This is the first gear of a steering servo's reduction, carried on the motor's shaft.

- Shaft: the last 2 mm has a straight knurl of twelve ridges, 1.54 mm over the ridges and 1.38 mm in the valleys.
- Mating wheel: 51 teeth, module 0.3, 20 degrees, profile shift -0.4, 1 mm wide, on an axis 9 mm away. Its lower face lies 0.65 mm above the start of the knurl and may rise by 0.25 mm. Backlash is already taken off the wheel.
- Torque 4.2 mN m at stall; up to 13,500 rpm.
- It enters through a 4.5 mm hole together with the motor, and a roof lies 2.3 mm above the start of the knurl.
- Greased, inside a closed case; 30,000 a year.

A 9 mm centre distance at module 0.3 makes 60 teeth in all, so nine are left for the pinion. At stall a tooth carries 4.2 / 1.35 = 3.1 N on 1 mm of face, roughly 30 MPa at its root. Brass is enough for that, and it lets the shaft's ridges bite.

The pinion is turned, drilled and hobbed from bar. A profile shift of +0.4 matches the wheel and reduces the undercut of so few teeth. It also raises the root diameter from 1.95 to 2.19 mm, which leaves 0.37 mm of wall round the bore instead of 0.25.

The bore is 1.45 mm, between the knurl's ridges and valleys, so each ridge cuts in by 0.045 mm and carries torque by form. A small countersink leads the shaft in. The length of 2 mm uses the whole knurl and keeps the wheel in full mesh over its float. The tips, 3.54 mm across, pass the hole.

CAD program (FreeCAD, mm):

```python
"""Motor pinion."""

from math import acos, cos, pi, radians, sin, tan

import FreeCAD as App
import Part
from FreeCAD import Vector

PRESSURE_ANGLE = 20
BACKLASH = {0.3: 0.06, 0.4: 0.05}  # by module; taken off the thickness of the wheel's teeth
MOTOR_PINION = (0.3, 9, 0.4)
MOTOR_PINION_L = 2
BREAK = 0.1  # chamfer on the ends of teeth
MOTOR_PINION_BORE = 1.45


def polar(radius, degrees):
    return Vector(radius * cos(radians(degrees)), radius * sin(radians(degrees)), 0)


def tip_d(gear):
    module, teeth, shift = gear
    return module * (teeth + 2 + 2 * shift)


def root_d(gear):
    module, teeth, shift = gear
    return module * (teeth - 2.5 + 2 * shift)


def thinning(gear):
    """The backlash comes off the wheel of each pair; pinions keep their full teeth."""
    return BACKLASH[gear[0]] if gear[2] < 0 else 0


def half_tooth(gear, radius):
    """Half the angle that an involute tooth spans at this radius, in degrees."""
    module, teeth, shift = gear
    angle, pitch_r = radians(PRESSURE_ANGLE), module * teeth / 2
    here = acos(min(1, pitch_r * cos(angle) / radius))
    thickness = module * (pi / 2 + 2 * shift * tan(angle)) - thinning(gear)
    return (thickness / (2 * pitch_r) + tan(angle) - angle - tan(here) + here) * 180 / pi


def toothed(gear, root, tip):
    """Involute teeth between two diameters, the first on +x."""
    module, teeth, _ = gear
    step = 360 / teeth
    foot = max(root / 2, module * teeth / 2 * cos(radians(PRESSURE_ANGLE)))
    flank = [(r, half_tooth(gear, r)) for r in (foot, (foot + tip / 2) / 2, tip / 2)]
    at_foot, at_tip = flank[0][1], flank[-1][1]
    edges = []
    for middle in (k * step for k in range(teeth)):
        rising = [polar(r, middle - half) for r, half in flank]
        falling = [polar(r, middle + half) for r, half in reversed(flank)]
        if foot > root / 2:
            edges.append(Part.makeLine(polar(root / 2, middle - at_foot), rising[0]))
        edges.append(Part.Arc(*rising).toShape())
        edges.append(Part.Arc(*[polar(tip / 2, middle + a) for a in (-at_tip, 0, at_tip)]).toShape())
        edges.append(Part.Arc(*falling).toShape())
        if foot > root / 2:
            edges.append(Part.makeLine(falling[-1], polar(root / 2, middle + at_foot)))
        edges.append(
            Part.Arc(*[polar(root / 2, middle + a) for a in (at_foot, step / 2, step - at_foot)]).toShape()
        )
    return Part.Face(Part.Wire(edges))


def teeth_of(gear):
    """What the hob leaves of a blank; the blank's own diameter makes the tips."""
    return toothed(gear, root_d(gear), tip_d(gear) + 0.02)


def half_section(points):
    """Radius and height of a turned piece, ready to revolve about z."""
    # on the -x side, where the seam falls in a gap between teeth
    corners = [Vector(-r, 0, z) for r, z in points]
    return Part.Face(Part.makePolygon(corners + corners[:1]))


def disc_profile(gear, face):
    tip = tip_d(gear) / 2
    return [(tip - BREAK, 0), (tip, BREAK), (tip, face - BREAK), (tip - BREAK, face)]


MOTOR_PINION_PROFILE = disc_profile(MOTOR_PINION, MOTOR_PINION_L)


def blank(profile):
    return half_section([(0, 0), *profile, (0, profile[-1][1])])


gear = MOTOR_PINION
profile = MOTOR_PINION_PROFILE
bore = MOTOR_PINION_BORE

length = profile[-1][1]
part = blank(profile).revolve(Vector(0, 0, 0), Vector(0, 0, 1), 360)
part = part.common(teeth_of(gear).extrude(Vector(0, 0, length)))
part = part.cut(Part.makeCylinder(bore / 2, length))
part = part.cut(Part.makeCone(bore / 2 + BREAK, 0, bore / 2 + BREAK))

result = part
Part.show(result)
```
